We need the upper half of a toy crawler's steered front axle case. Datum: shaft centre at mid-car, x rearward, y right, z up. The lower half meets it at z 0.

Held between them:
- 260 motor, axis x 19.4, z −9.6, top flat at z −0.4
- 2 × 18 gear pins at x 13.5 and 25.25, from y −5 to −23
- final gear, tip radius 10.85, with 6 mm journals
- bushes, 10.6 diameter, at y ±44.5
- knuckles 18 high, with 5 mm pegs up to z 12.9, at y ±60

Also attached:
- 6 mm link balls at (28.5, ±46, 0) and (25, ±5.5, 16.5)
- strut eyes, 4.7 bore, 3.6 thick, at (19, ±37, 7.9)
- steering box feet at (−9.5, −31.5, 20) and (16.5, 23.5, 13.5)
- bumper tongue, 24 × 1.85, at the front

Loads: 50 N upward on a track centred at y 96, through its knuckle; 68 N on one strut eye. Outdoor dirt. 60,000 a year.

Everything on the shaft line has to drop in from above, so the case splits through the shaft's axis and this half carries half-bores for bushes, pins and journals. It is injection moulded in ABS and drawn vertically, with a slide for each strut post.

Walls are 1.6 mm. The inside of the roof stands 11.4 mm above the shaft, 0.55 clear of the final gear. Two ribs reach down to the motor's flat and hold it in place.

The knuckle pushes up on one arm plate, 3.7 mm thick and 3.1 in its shallow pockets. At the plate's root, 50 N × 12.5 mm over a 17.6 × 3.1 section gives 22 MPa, about half of what ABS bears. The track's overhang adds 50 × 36 / 22 = 82 N along the plate, under 2 MPa. The strut's pivot is 4.4 mm across with a 1.6 mm screw hole: 68 N × 2.4 mm / 8.2 mm³ = 20 MPa. The raised boss at the front left brings one steering box foot up to its height.

The model, in build123d:

```python
"""Front upper shell."""

import functools
from math import atan2, cos, degrees, dist, hypot, radians, sin, sqrt, tan
from build123d import *

WHEELBASE = 230
HUB_Z = 51  # on a flat floor, with both axles and all track units level
STEER = 25
WALL = 1.6
DRAFT = 1
FINE_DRAFT = 0.6  # ribs, bores and journals
SMALL = dict(d=2, pilot=1.6, clear=2.3, head=4.4, boss=4.6)  # holes for the 2 mm tapping screws
LARGE = dict(d=2.6, pilot=2.1, clear=2.9, head=5.5, boss=5.6)  # holes for the 2.6 mm tapping screws
SEAT = 1.8  # plastic under a screw's head
JOURNAL_IN = 10.6
MODULE = 0.5
PINION_TEETH, WHEEL_TEETH, STAGE_TEETH, FINAL_TEETH = 10, 35, 12, 42
SECOND_U = MODULE * (STAGE_TEETH + FINAL_TEETH) / 2
FIRST_U = SECOND_U + MODULE * (STAGE_TEETH + WHEEL_TEETH) / 2
MOTOR_U = (FIRST_U + SECOND_U) / 2
MOTOR_W = -sqrt((MODULE * (PINION_TEETH + WHEEL_TEETH) / 2) ** 2 - (FIRST_U - MOTOR_U) ** 2)
MOTOR_V = -4  # the motor's front face
GEAR_V, GEAR_L, GEAR_PLAY = -7, 13.8, 0.3  # where the gears begin, their length over the hubs, their end play
WALL_IN, WALL_OUT = GEAR_V + GEAR_PLAY, GEAR_V - GEAR_L - GEAR_PLAY
PIN_D, PIN_L, PIN_V = 2, 18, -5
PIN_OVER = 0.5  # an ISO 2338 pin may be so much longer
FINAL_JOURNAL = 6
SHAFT_HEX = 3
BUSH_D = JOURNAL_IN
BUSH_COLLAR = 13
BUSH_COLLAR_W = 1.6
FRONT_BUSH_V = 44.5
CASE_U, CASE_V, CASE_TOP, CASE_FRONT, SUMP_U, SUMP_W = 38, 29.5, 13, -13.3, 5, 21.2
FRONT_SCREWS = [(-7.5, -25.5), (-7.5, 25.5), (33.5, -18)]
CASE_SEAT, SUMP_R = 2.6, 7
EAR_SCREW, EAR_H = (27.8, 37), 6.5
LEAD_V = 23
KINGPIN_V, KINGPIN_D, ARM_W, ARM_T, ARM_POCKET, STUB_BOX_V = 60, 5, 9.2, 3.7, 0.6, 47.5
FORK_W = 6.2
FINGER_W, FINGER_L = 4, 9.4  # a knuckle's fingers land on lugs in the axle at both locks
DRIVE_MOTOR = dict(d=24.2, flats=18.3, body=27, cap=5, tabs=3.5, shaft=9, boss=6.1)  # size 260
ARM_PIN = (-22, -5)  # the knuckle's post from its kingpin; the arms bend inward, so the outer unit leads the inner by 3.5 degrees at lock
PIVOT_D = 4.4
BOX_EARS = [(-9.5, -31.5, 20), (16.5, 23.5, CASE_TOP + 0.5)]  # place and height of the seats under the box's two ears
BALL_D = 6
BALL_PLAY = 0.2
SOCKET_R = 4.6
MOUTH_NEAR, MOUTH_FAR = 60, 40  # half angles of a socket's mouth, on the side that the link leans to and on the other
LOWER_TUB, LOWER_AXLE = (40.3, 21, 63.5), (28.5, 46, 0)
UPPER_TUB, UPPER_AXLE = (48.8, 13, 83), (25, 5.5, 16.5)
AXLE_CAP_SCREW = 13
STRUT_FOOT = (19, 37, 7.9)
STRUT_PIVOT_L = 4.8
AXLE_X = WHEELBASE / 2


def from_tub(on_axle):
    """A point of the rear axle's right half, given in the axle's frame, in the car's."""
    return Vector(AXLE_X - on_axle[0], on_axle[1], HUB_Z + on_axle[2])


LOWER_WAY, UPPER_WAY = from_tub(LOWER_AXLE) - Vector(LOWER_TUB), from_tub(UPPER_AXLE) - Vector(UPPER_TUB)
LOWER_SPLAY, UPPER_SPLAY = (degrees(atan2(w.Y, w.X)) for w in (LOWER_WAY, UPPER_WAY))


def polar(r, angle, centre=(0, 0)):
    return centre[0] + r * cos(radians(angle)), centre[1] + r * sin(radians(angle))


def turn(point, angle, centre=(0, 0)):
    return polar(hypot(*point), degrees(atan2(point[1], point[0])) + angle, centre)


def solved(miss, low, high):
    """The angle between low and high at which a linkage closes."""
    for _ in range(50):
        middle = (low + high) / 2
        low, high = (middle, high) if miss(middle) * miss(low) > 0 else (low, middle)
    return low


def knuckle_post(side, angle):
    return turn((ARM_PIN[0], side * ARM_PIN[1]), angle, (0, side * KINGPIN_V))


TIE_L = 2 * (KINGPIN_V + ARM_PIN[1])
RIGHT_STEER = solved(lambda a: dist(knuckle_post(1, a), knuckle_post(-1, STEER)) - TIE_L, 0, 45)
CUT = Mode.SUBTRACT
ALONG_Y = Plane.ZX


def outline(*points, r=0):
    if sum(a[0] * b[1] - a[1] * b[0] for a, b in zip(points, points[1:] + points[:1])) < 0:
        points = points[::-1]
    with BuildSketch() as sketch:
        Polygon(*points, align=None)
        if r:
            fillet(sketch.vertices(), r)
    return sketch.sketch


def rect(x0, x1, y0, y1, r=0):
    return outline((x0, y0), (x1, y0), (x1, y1), (x0, y1), r=r)


def slot(a, b, width):
    with BuildSketch() as sketch:
        with Locations(((a[0] + b[0]) / 2, (a[1] + b[1]) / 2)):
            SlotCenterToCenter(dist(a, b), width, rotation=degrees(atan2(b[1] - a[1], b[0] - a[0])))
    return sketch.sketch


def pad(sketch, z0, z1, on=Plane.XY, draft=DRAFT, edge=0, mode=Mode.ADD):
    """An extrusion from z0 that narrows toward z1 by its draft; edge rounds its far end."""
    with BuildPart() as feature:
        face = sketch.face()
        extrude(face if face.normal_at().Z > 0 else -face, abs(z1 - z0), taper=draft)
        if feature.part.center().Z * (z1 - z0) < 0:
            mirror(about=Plane.XY, mode=Mode.REPLACE)
        if edge:
            fillet(feature.faces().sort_by(Axis.Z)[-1 if z1 > z0 else 0].edges(), edge)
    add(on.offset(z0).location * feature.part, mode=mode)


def rib(x0, x1, y0, y1, root, top, on=Plane.XY, mode=Mode.ADD):
    """A drafted wall whose sizes hold at its top."""
    more = abs(top - root) * tan(radians(FINE_DRAFT))
    pad(rect(x0 - more, x1 + more, y0 - more, y1 + more), root, top, on, FINE_DRAFT, mode=mode)


def turned(profile, at=(0, 0), on=Plane.XY, mode=Mode.ADD):
    """A revolve of (radius, height) corners about the normal of a plane."""
    with BuildPart() as feature:
        revolve(Plane.XZ * outline(*profile), Axis.Z)
    add(on.location * Pos(*at) * feature.part, mode=mode)


def post(d, z0, z1, at=(0, 0), on=Plane.XY, draft=DRAFT, mode=Mode.ADD):
    """A round boss or pocket, d across at z0, that narrows toward z1."""
    turned([(0, z0), (d / 2, z0), (d / 2 - abs(z1 - z0) * tan(radians(draft)), z1), (0, z1)], at, on, mode)


def hole(d, z0, z1, at=(0, 0), on=Plane.XY):
    post(d, z0, z1, at, on, 0, CUT)


def pilot(screw, mouth, floor, at=(0, 0), on=Plane.XY):
    """The cored hole that a tapping screw forms its thread in."""
    post(screw["pilot"], mouth, floor, at, on, FINE_DRAFT, CUT)


def screw_seat(screw, face, seat, through, at, on=Plane.XY):
    """A counterbore from face down to seat, and the clearance hole from there on."""
    post(screw["head"] + 2 * abs(face - seat) * tan(radians(FINE_DRAFT)), face, seat, at, on, FINE_DRAFT, CUT)
    hole(screw["clear"], seat, through, at, on)


def ball_socket(at, way, mouth, mode=CUT):
    """The room for a link's ball, and the mouth that its neck swings in."""
    with BuildPart() as room:
        with BuildSketch():
            with BuildLine():
                flare = CenterArc((0, 0), SOCKET_R + 1.8, 0, mouth)
                seat = CenterArc((0, 0), (BALL_D + BALL_PLAY) / 2, mouth, 180 - mouth)
                Line(flare @ 1, seat @ 0)
                Line(seat @ 1, flare @ 0)
            make_face()
        revolve(axis=Axis.X)
    add(Location(tuple(at), (0, 0, way)) * room.part, mode=mode)


def side_plane(side):
    """Sketches in (x, z) on the left (-1) and in (-x, z) on the right, heights outward."""
    return Plane((0, 0, 0), x_dir=(-side, 0, 0), z_dir=(0, side, 0))


def strut_post(centre, side, root):
    """The post that a strut's eye sits on, from the wall at root."""
    at, start = (-side * centre[0], centre[2]), centre[1] - STRUT_PIVOT_L / 2
    post(6.2 + 2 * (start - root) * tan(radians(3)), root, start, at, side_plane(side), 3)
    post(PIVOT_D, start, start + STRUT_PIVOT_L, at, side_plane(side), FINE_DRAFT)
    pilot(SMALL, start + STRUT_PIVOT_L, start + STRUT_PIVOT_L - 8.8, at, side_plane(side))


def ear_outline(side):
    u, v, _ = LOWER_AXLE
    with BuildSketch() as sketch:
        add(rect(EAR_SCREW[0] - 3.5, EAR_SCREW[0] + 3.5, side * (CASE_V - 1.2), side * v))
        with Locations((u, side * v)):
            Circle(SOCKET_R)
    return sketch.sketch


def case_fittings(s):
    """The ears for the lower links and, on top, the seat for the upper ones."""
    for side in (-1, 1):
        pad(ear_outline(side), 0, s * EAR_H)
    if s > 0:
        pad(slot((UPPER_AXLE[0], -AXLE_CAP_SCREW), (UPPER_AXLE[0], AXLE_CAP_SCREW), 2 * SOCKET_R + 0.2), CASE_TOP - 0.5, UPPER_AXLE[2])


def sump(t):
    """The bulge under the case that holds the drive motor."""
    pad(rect(SUMP_U + t, CASE_U - 0.3 - t, t + 0.3 - CASE_V, CASE_V - 0.3 - t, SUMP_R + 0.4 - t), -1, t - SUMP_W, edge=SUMP_R - t)


def arm_outline(side):
    with BuildSketch() as sketch:
        with BuildLine():
            tip = CenterArc((0, side * KINGPIN_V), 5.8, side * 14, side * 152)
            Polyline(tip @ 0, (14.2, side * (CASE_V - 1)), (-12.2, side * (CASE_V - 1)), tip @ 1)
        make_face()
    return sketch.sketch


def front_body(s, t):
    """The front case, t inside its skin."""
    with BuildPart() as body:
        pad(rect(CASE_FRONT + t, CASE_U - t, t - CASE_V, CASE_V - t, 3 - t), 0, s * (CASE_TOP - t), edge=0 if t else 1)
        for side in (-1, 1) if t else ():  # each arm is hollow, with a wall under the inner end of its bush
            for corners in (((-10.2, CASE_V), (12.1, CASE_V), (10, 37.7), (-8.6, 37.7)), ((-8.3, 39.1), (9.6, 39.1), (8.8, 42.4), (-7.7, 42.4))):
                pad(outline(*[(u, side * v) for u, v in corners]), 0, s * (ARM_W + ARM_T - ARM_POCKET - t))
        if s < 0:
            sump(t)
    return body.part


def case_screw_seats(screws):
    for at in screws:
        screw_seat(LARGE, -SUMP_W - 1, -CASE_SEAT, 0, at)
    for side in (-1, 1):
        screw_seat(SMALL, -EAR_H, -SEAT, 0, (EAR_SCREW[0], side * EAR_SCREW[1]))


@functools.cache
def front_skin(s):
    with BuildPart() as skin:
        add(front_body(s, 0))
        case_fittings(s)
        top = s * (ARM_W + ARM_T)
        for side in (-1, 1):
            pad(arm_outline(side), 0, top)
            pad(rect(-15, 15, side * STUB_BOX_V, side * 70), 0, s * ARM_W, mode=CUT)
            for k, lock in ((1, RIGHT_STEER), (-1, -STEER)):
                lug = [turn((k * (FINGER_W / 2 + x), -y), lock) for x, y in ((0.04, 5.2), (0.04, FINGER_L - 0.4), (1.4, FINGER_L - 0.4), (2.1, 5.2))]
                pad(outline(*[(u, side * (KINGPIN_V + v)) for u, v in lug]), s * (ARM_W + 0.3), s * (FORK_W + 0.1), draft=0)
            for corners in (((-9, 32), (-1, 32), (-1, 55), (-4, 55)), ((1, 32), (11, 32), (4.5, 55), (1, 55))):
                pad(outline(*[(u, side * v) for u, v in corners], r=0.8), top, top - s * ARM_POCKET, draft=0, mode=CUT)
        if s > 0:
            u, v, w = BOX_EARS[0]
            post(6.4, 0, w, (u, v), draft=FINE_DRAFT)
            post(6.4, CASE_TOP - 0.5, BOX_EARS[1][2], BOX_EARS[1][:2])
        else:
            case_screw_seats(FRONT_SCREWS)
    return skin.part


def case_room(body, s, screws, bosses=(), cornered=()):
    """The hollow of a shell, less the walls that carry the gears, the motor's cradle and the screw bosses."""
    with BuildPart() as room:
        add(body)
        if s > 0:
            pad(slot((UPPER_AXLE[0], -AXLE_CAP_SCREW + 3), (UPPER_AXLE[0], AXLE_CAP_SCREW - 3), 6), CASE_TOP - 2, UPPER_AXLE[2] - 4.2)
        rib(-26, 40, WALL_IN, MOTOR_V - 0.25, s * 22, 0, mode=CUT)
        rib(-26, 40, WALL_OUT - 2.7, WALL_OUT, s * 22, 0, mode=CUT)
        for u in (FIRST_U, SECOND_U):  # these close the pins' seats
            rib(u - 2, u + 2, PIN_V - PIN_L - PIN_OVER - 0.8, WALL_OUT - 1, s * 22, 0, mode=CUT)
        if s < 0:
            for v in (3, 14):
                rib(4, 40, v - 0.6, v + 0.6, -22, MOTOR_W, mode=CUT)
            end = MOTOR_V + DRIVE_MOTOR["body"] + 0.2
            rib(MOTOR_U - 5, MOTOR_U + 5, end, end + 1.2, -22, MOTOR_W - 3.6, mode=CUT)
        for at in screws:
            post((LARGE["boss"] if s > 0 else 8.2) + 0.45, s * 22, 0, at, draft=FINE_DRAFT, mode=CUT)
        for at, end in bosses:
            post(LARGE["boss"] + 0.8 * (end == 0), s * 14, s * end, at, draft=FINE_DRAFT, mode=CUT)
        rib(screws[-1][0] - 2.4, 40, WALL_OUT - 1, screws[-1][1] + 2.4, s * 22, 0, mode=CUT)  # joins the last boss to its corner
        for u, v in cornered:
            rib(CASE_FRONT, u, *sorted((v * 0.88, v * 1.2)), s * 22, 0, mode=CUT)
    return room.part


def case_seats(s, screws, bush):
    """The half bores and sockets that the two shells close between them."""
    hole(FINAL_JOURNAL + 0.2, WALL_OUT - 3.2, MOTOR_V + 0.3, on=ALONG_Y)
    for u in (FIRST_U, SECOND_U):
        hole(PIN_D + 0.04, PIN_V - PIN_L - PIN_OVER, PIN_V + 0.1, (0, u), ALONG_Y)
    for side in (-1, 1):
        r, groove = BUSH_D / 2 + 0.03, BUSH_COLLAR_W / 2 + 0.05
        half = [(0, 9.3), (r, 9.2), (r, groove + 0.03), (BUSH_COLLAR / 2 + 0.15, groove)]
        turned([(x, side * bush + k * v) for k in (1, -1) for x, v in half[::k]], on=ALONG_Y, mode=CUT)
        pad(rect(EAR_SCREW[0] - 1.8, EAR_SCREW[0] + 1.8, side * CASE_V, side * (EAR_SCREW[1] - 3.6)), 0, s * (EAR_H - WALL), mode=CUT)
        ball_socket((LOWER_AXLE[0], side * LOWER_AXLE[1], 0), -side * LOWER_SPLAY, MOUTH_NEAR if s > 0 else MOUTH_FAR)
    if s > 0:
        for at in screws:
            if at in screws[:2]:  # spigots set the shells to each other
                post(4.4, 0, -0.9, at, draft=5)
            pilot(LARGE, -0.9, 8.5, at)
        for side in (-1, 1):
            pilot(SMALL, 0, EAR_H - 1.4, (EAR_SCREW[0], side * EAR_SCREW[1]))
            pilot(SMALL, UPPER_AXLE[2], CASE_TOP - 3, (UPPER_AXLE[0], side * AXLE_CAP_SCREW))
            ball_socket((UPPER_AXLE[0], side * UPPER_AXLE[1], UPPER_AXLE[2]), -side * UPPER_SPLAY, MOUTH_FAR)
            strut_post(STRUT_FOOT, side, CASE_V - 1)
        for v in (3, 14):  # these hold the motor down
            rib(MOTOR_U - 5, MOTOR_U + 5, v - 0.6, v + 0.6, CASE_TOP - 0.6, MOTOR_W + DRIVE_MOTOR["flats"] / 2 + 0.03)
        pad(rect(CASE_U - 3, CASE_U + 1, LEAD_V - 2.2, LEAD_V + 2.2), 0, 2.4, draft=0, mode=CUT)
    else:
        for at in screws[:2]:
            post(4.5, 0, -1, at, draft=5, mode=CUT)
        with BuildSketch() as can:
            Circle(DRIVE_MOTOR["d"] / 2 + 0.05)
            Rectangle(DRIVE_MOTOR["flats"] + 0.06, 30, mode=Mode.INTERSECT)
        pad(Pos(MOTOR_W, MOTOR_U) * can.sketch, 1, 16, ALONG_Y, 0, mode=CUT)
        r = DRIVE_MOTOR["boss"] / 2 + 0.05
        hole(2 * r, WALL_IN - 0.5, MOTOR_V + 0.5, (MOTOR_W, MOTOR_U), ALONG_Y)
        pad(outline((MOTOR_W, MOTOR_U - r), (0.1, MOTOR_U - r - 0.15), (0.1, MOTOR_U + r + 0.15), (MOTOR_W, MOTOR_U + r)), WALL_IN - 0.5, MOTOR_V + 0.5, ALONG_Y, 0, mode=CUT)


def front_shell(s, bosses):
    add(front_skin(s))
    add(case_room(front_body(s, WALL), s, FRONT_SCREWS, bosses, FRONT_SCREWS[:2]), mode=CUT)
    case_seats(s, FRONT_SCREWS, FRONT_BUSH_V)
    hole(SHAFT_HEX + 1.6, -CASE_V - 1, CASE_V + 1, on=ALONG_Y)
    for side in (-1, 1):
        turned([(0, s * ARM_W), (KINGPIN_D / 2 + 0.4, s * ARM_W), (KINGPIN_D / 2 + 0.1, s * (ARM_W + 0.3)), (KINGPIN_D / 2 + 0.1, s * 14), (0, s * 14)], (0, side * KINGPIN_V), mode=CUT)


with BuildPart() as shell:
    front_shell(1, [(BOX_EARS[0][:2], 0), (BOX_EARS[1][:2], 5.5)])
    for u, v, w in BOX_EARS:
        pilot(LARGE, w, w - 6.8, (u, v))
    post(3, 0, BOX_EARS[0][2] - 8.2, BOX_EARS[0][:2], mode=CUT)
    pad(rect(CASE_FRONT - 1, CASE_FRONT + 2.4, -12.2, 12.2), 0, 2.1, draft=0, mode=CUT)  # the bumper's tongue lies here

result = shell.part
```
